A cover for the turning base of a robot arm. It sits on a flat disc; positions are from the turning axis.

- M3 threads in the disc: 14 ahead and 54 to each side; 32 behind and 40.5 to each side.
- Inside: a servo reaching 45.2 to the right and 54 up, and a circuit board 45 x 62 mm, centred 41.5 behind.
- Two upright cheeks, 18.5 to 21.5 to each side and 59 high, run out through the front. Their feet, with screw heads 5 high, reach 40 to each side.
- The arm's side bars, 30 to 33 to each side, lean back to 49 ahead at 50 up, and 45.5 ahead at 62 up.
- On top, 41 behind: a battery frame, 55 x 61 mm, 0.1 kg, with M3 inserts 14 to each side, screwed from below. Its lead and plug need a 12 mm hole.
- Indoors. One a year.

For a single cover with two different blocks, printing in nylon powder needs no tool, and 2 mm walls are enough to carry a 0.1 kg battery. It is dyed black.

The front block covers the servo. It is 97 mm wide, so its inner wall clears the servo by 1.3 mm, and 62 mm high, which leaves 1 mm over the cheeks. The rear block is narrower, 70 mm, round the board, and 65 mm high, with a flat roof for the battery.

The front wall stands 44 mm ahead, with its top edge rounded by 4 mm, and so stays behind the leaning arm bars. A rib, 1.5 mm proud, runs round both blocks from 48 to 51 mm up, where the bars leave more room.

The front opening is stepped: 83 mm wide and 7 mm high for the feet, then 51 mm wide for the cheeks.

Four tabs, 3 mm thick, take the disc's screws. The 12 mm lead hole is in the front roof.

CAD program (build123d, mm):

```python
"""Housing. Covers the shoulder servo and the arm board, and carries the cells."""

import math
from build123d import *

PLATE = 3
CLEAR = {2: 2.2, 3: 3.4, 4: 4.5}
CHEEK_IN = 18.5
FOOT_OUT = 40
COVER_WALL = 2
COVER_FRONT, COVER_BACK = (-44, 21, 48.5, 62), (14, 68, 35, 65)  # from, to, half width, height
COVER_RIB = (48, 51, 1.5)  # a rib runs round it: from, to and how far it stands out
COVER_TABS = [(x, s * y) for x, y in ((-14, 54), (32, 40.5)) for s in (-1, 1)]
CELLS_X = 41
CELLS_SCREW_Y = 14
CELL_LEAD_AT, LEAD_HOLE = (2, 0), 12  # passes a plug


def outline(*points):
    """A polygon; a third number rounds that corner."""
    with BuildSketch() as sketch:
        Polygon(*[p[:2] for p in points], align=None)
        for x, y, *radius in points:
            if radius:
                fillet(sketch.vertices().sort_by_distance((x, y, 0))[0], radius[0])
    return sketch.sketch


def circles(d, points):
    with BuildSketch() as sketch:
        with Locations(*points):
            Circle(d / 2)
    return sketch.sketch


def hood_plan(size, wall):
    x0, x1, half, _ = size
    return outline(*[(x, y, 7 - wall) for x, y in ((x0 + wall, wall - half), (x1 - wall, wall - half), (x1 - wall, half - wall), (x0 + wall, half - wall))])


def hood(size, wall):
    """One of the housing's two blocks, less a wall."""
    with BuildPart() as block:
        extrude(hood_plan(size, wall), amount=size[3] - wall)
        fillet(block.edges().group_by(Axis.Z)[-1], 4 - wall)
    return block.part


low, high, proud = COVER_RIB
front = Plane.YZ.offset(COVER_FRONT[0] - proud)
mouth, sill, roof = CHEEK_IN + PLATE + 4, FOOT_OUT + 1.5, COVER_FRONT[3] - COVER_WALL
with BuildPart() as housing:
    for size in (COVER_FRONT, COVER_BACK):
        add(hood(size, 0))
        extrude(Plane.XY.offset(low) * hood_plan(size, -proud), amount=high - low)
    for x, y in COVER_TABS:
        with BuildSketch():
            with Locations((x, y - math.copysign(3, y))):
                SlotCenterToCenter(6, 11, rotation=90)
        extrude(amount=PLATE)
    for size in (COVER_FRONT, COVER_BACK):
        add(hood(size, COVER_WALL), mode=Mode.SUBTRACT)
    extrude(front * outline((-sill, 0), (sill, 0), (sill, 7), (mouth, 7), (mouth, roof), (-mouth, roof), (-mouth, 7), (-sill, 7)), amount=7 + proud, mode=Mode.SUBTRACT)
    extrude(circles(CLEAR[3], COVER_TABS), amount=PLATE, mode=Mode.SUBTRACT)
    extrude(circles(CLEAR[3], [(CELLS_X, s * CELLS_SCREW_Y) for s in (-1, 1)]), amount=COVER_BACK[3], mode=Mode.SUBTRACT)
    extrude(circles(LEAD_HOLE, [CELL_LEAD_AT]), amount=COVER_BACK[3], mode=Mode.SUBTRACT)

result = housing.part
```
